Design the lower half of the housing for a valve drive's motor and mains board. Datum: centre of its 92x64 mm footprint on the gearbox; x toward the stem, y left, z up.
- Gearbox: 1 mm foam seal; M2.5 threads at x 37.5 and -24.5, y ±24.
- Motor: 32 mm, through the floor at (24.6, 8.3), leads toward -y.
- Release rod: 6 mm, at (-0.4, 20.2), lowered blind onto a pin.
- Board: underside z 15.5, screws (-36.5, -23), (-11.5, 24), (13.5, 25), (28.5, -24); cut away behind x -29 for y over 0.
- Cover: seam z 18; 1.5 mm sponge cord under z 21, 1.75 mm inside the outline; 10 mm snap arms 3.15 mm inside the ends, at y -16 (rear) and 16 (front), barbs 0.75 mm outward, tops z 10.4.
- Cable cap: 26 mm wide at y 15, bottom z 9.5; its inner flange ends at x -41.2. In it a clamp, ending at x -41.3, holds the 7 mm cable at z 23.5.

Dripping pipes, IP54, no earth; 10,000 a year.

With no earth wire, the housing itself must insulate, so it is moulded in flame-retardant PC-ABS, with walls of 2.2 mm.

The underside is relieved by 0.7 mm. Feet round the four screws stop on the gearbox, so the 1 mm foam is squeezed by 30% and no more. At the seam a lip rises to z 20 and squeezes the 1.5 mm cord to 1 mm.

A catch inside each end wall reaches 3.05 mm in from the outside, which gives each barb 0.65 mm of hold. The catches' undersides are formed through slots in the floor, which saves slides in the tool. The foam covers these slots. The lug for a cable tag, outside the rear wall, still needs one slide.

Four posts carry the board. The motor's opening has a notch for its leads. A funnel, 9 mm wide at the top and 6.9 mm at the foot, leads the rod to its pin. The rear wall is notched for the cable cap, and a rib at x -41.2 backs the cap's flange when the cable is pushed.

The part in CadQuery (millimetres):

```python
"""Motor base.

The origin here is on the stem's axis: add 92.5 to x and take 54.5 from z for the brief's datum.
"""

import math
import cadquery as cq

CASE_TOP = 54.5
WALL = 2.5
UNIT_X = -92.5
UNIT_L = 92
UNIT_W = 64
UNIT_WALL = 2.2
SEAM = 72.5
UNIT_FLOOR = CASE_TOP + WALL
LIP_TOP = SEAM + 2
RELIEF = 0.7
CAP_X, CAP_Y, CAP_W, CAP_Z, CABLE_Z, CABLE_D = (-147, -122.5), 15, 26, (64, 95), 78, 7
CLAMP_X = -137.3
CLAMP_W = 7
ROD_D = 6
SNAP_Y, SNAP_Z = 16, 65
BOARD_Z = 70
MOTOR_D = 32
LEAD_WAY = -100
MODULES = (0.5, 0.5, 0.6, 0.8, 1, 1.5)
WHEELS = (42, 51, 54, 51, 54, 66)
PINION = 12
BEARINGS = (-46, -8, 61, 121, 195, 190)  # direction from each wheel to its pinion


def polar(r, angle, origin=(0, 0)):
    return origin[0] + r * math.cos(math.radians(angle)), origin[1] + r * math.sin(math.radians(angle))


def both(*points):
    """The points, then their mirror images about x, in order round an outline."""
    return [*points, *[(x, -y) for x, y in reversed(points)]]


AT = {6: (0, 0)}  # axis of each gear: 0 is the motor, 2 the release rod, 6 the valve's stem
for n in range(5, -1, -1):
    AT[n] = polar(MODULES[n] * (WHEELS[n] + PINION) / 2, BEARINGS[n], AT[n + 1])
UNIT_SCREWS, BOARD_SCREWS = both((-55, 24), (-117, 24)), [(-129, -23), (-104, 24), (-79, 25), (-64, -24)]


def block(x0, x1, y0, y1, z0, z1, angle=0, radius=0):
    """A block from z0 to z1; its sides lean in by angle on the way."""
    sketch = cq.Sketch().rect(x1 - x0, y1 - y0)
    if radius:
        sketch = sketch.vertices().fillet(radius)
    plane = cq.Workplane("XY", origin=((x0 + x1) / 2, (y0 + y1) / 2, z0))
    return plane.placeSketch(sketch).extrude(z1 - z0, taper=angle)


def pegs(d, points, z0, z1, angle=0):
    """Round pegs from z0 to z1; their sides lean in by angle on the way."""
    return cq.Workplane("XY", origin=(0, 0, z0)).pushPoints(points).circle(d / 2).extrude(z1 - z0, taper=angle)


def motor_opening():  # its notch passes the motor's leads
    plane = cq.Workplane("XY", origin=(*AT[0], CASE_TOP)).transformed(rotate=(0, 0, LEAD_WAY))
    length = MOTOR_D / 2 + 5
    notch = plane.center(length / 2, 0).rect(length, 11).extrude(WALL).edges("|Z").fillet(1.5)
    return pegs(MOTOR_D + 1, [AT[0]], CASE_TOP, UNIT_FLOOR).union(notch)


def unit_block(inset, z0, z1, angle):
    return block(
        UNIT_X - UNIT_L / 2 + inset, UNIT_X + UNIT_L / 2 - inset,
        inset - UNIT_W / 2, UNIT_W / 2 - inset,
        z0, z1, angle, max(3.2 - inset, 0.6),
    )


def cap_room(play, z0, z1, angle):
    return block(CAP_X[0], CAP_X[1] + play, CAP_Y - CAP_W / 2 - play, CAP_Y + CAP_W / 2 + play, z0, z1, angle)


def at_snaps(shape):
    """A shape drawn at the rear wall's outside, x inward, put at both snaps."""
    shape = shape.translate((-UNIT_L / 2, -SNAP_Y, 0))
    return shape.union(shape.rotate((0, 0, 0), (0, 0, 1), 180)).translate((UNIT_X, 0, 0))


def snap_recess():
    return block(2.1, 3.7, -5.5, 5.5, CASE_TOP, SNAP_Z, 0.7)


def snap_shapes(points, z0, z1):
    """Points (x, z) as a catch at both snaps, narrowing from z0 to z1."""
    catch = cq.Workplane("XZ").polyline(points).close().extrude(6, both=True)
    return at_snaps(catch.intersect(block(0, 6, -5, 5, z0, z1, 0.6)))


rear = UNIT_X - UNIT_L / 2
base = (
    unit_block(0, SEAM, CASE_TOP, 0.7)
    .union(unit_block(1.2, SEAM, LIP_TOP, 1))  # lip
    .cut(unit_block(UNIT_WALL - 0.05, LIP_TOP, UNIT_FLOOR, 0.7))
    .cut(block(rear - 5, -117.5, -40, 40, CASE_TOP, CASE_TOP + RELIEF, 5))
    .cut(unit_block(1.35, CASE_TOP, CASE_TOP + RELIEF, 5))
    .cut(cap_room(0.35, SEAM + 3, CAP_Z[0] - 0.1, 1))
    .union(block(rear - 0.5, rear + 1, -25, -23.8, SEAM, 63, 0.7))
)

# lug for a cable tag
lug = (
    cq.Workplane("XZ", origin=(rear, -8.5, 0))
    .polyline([(1, 61), (-1.8, 61), (-1.8, 62), (1, 66)])
    .close()
    .extrude(2, both=True)
)
base = base.union(lug)
base = base.union(pegs(6.4, UNIT_SCREWS, CASE_TOP + RELIEF, CASE_TOP, 5))  # feet, which set the gasket's squeeze

# backs the cap's flange and the cable clamp
rib = CLAMP_X + CLAMP_W / 2 + 0.1
rib_top = CABLE_Z - CABLE_D / 2 - 0.6
base = base.union(
    block(rib, rib + 1.8, CAP_Y - 9, CAP_Y + 9, UNIT_FLOOR, rib_top, 0.5)
    .union(block(rib, rib + 6, CAP_Y - 0.9, CAP_Y + 0.9, UNIT_FLOOR, rib_top, 0.5))
)

base = (
    base
    .union(snap_shapes([(1.8, SNAP_Z), (3.05, SNAP_Z), (3, SNAP_Z + 1), (1.8, SNAP_Z + 4)], SNAP_Z, SEAM))
    .cut(at_snaps(snap_recess()))
    .union(pegs(6.4, BOARD_SCREWS, UNIT_FLOOR, BOARD_Z, 0.7))
    .cut(pegs(2.4, BOARD_SCREWS, BOARD_Z, UNIT_FLOOR + 0.5, 0.5))
    .union(pegs(ROD_D + 5.5, [AT[2]], UNIT_FLOOR, 64, 0.7))
    .cut(pegs(ROD_D + 0.7, [AT[2]], CASE_TOP, 64, -7))  # a funnel leads the rod to its axle
    .cut(motor_opening())
    .cut(pegs(2.9, UNIT_SCREWS, CASE_TOP - 1, LIP_TOP + 1))
)

result = base
```
